Air reaches the suction blower of a robot vacuum through a flat duct that lies over it, and the joint between them must not leak. Both have a round opening of 30 mm on one axis, in level faces 2 mm apart. The duct's face reaches only 4.2 mm beyond its opening at the nearest edge. The blower stands on rubber mounts, so the gap can change by 0.5 mm either way as it shakes, and its hum should not pass into the duct. The pressure inside is up to 3.3 kPa below the room's; the air is filtered and dry, and 60,000 joints are made yearly.

A soft ring can follow the blower's movement where a rigid spigot would carry its hum. I cut it from foam sheet on a steel-rule die, which needs only a cheap tool for a flat shape.

- The bore is 30 mm, like the openings, so no edge stands in the air.
- The ring is 3.5 mm wide, 37 mm outside. That stays within the 4.2 mm of face at the duct's nearest edge.
- It is 3 mm thick. In the 2 mm gap it is squeezed by a third. When the gap opens to 2.5 mm, 0.5 mm of squeeze is left; at 1.5 mm the foam is at half its height, still soft.
- The suction pulls the ring inward with only 0.0033 × 2 = 0.007 N per millimetre of its edge, or 0.008 N when the gap opens to 2.5 mm. Soft foam that then presses with some 3 kPa grips, at a friction of 0.5 on both faces, with 2 × 0.5 × 0.003 × 3.5 = 0.01 N, which is too little to spare on a shaking blower. So the sheet has an adhesive back, and the ring is stuck to the blower, centred on its opening, before the duct comes down.

CAD program (CadQuery, mm):

```python
"""Fan gasket."""

import cadquery as cq

FAN_INLET = 30
GASKET_T = 3
GASKET_W = 3.5

foam = (
    cq.Workplane("XY")
    .circle(FAN_INLET / 2 + GASKET_W)
    .circle(FAN_INLET / 2)
    .extrude(GASKET_T)
)

result = foam
```
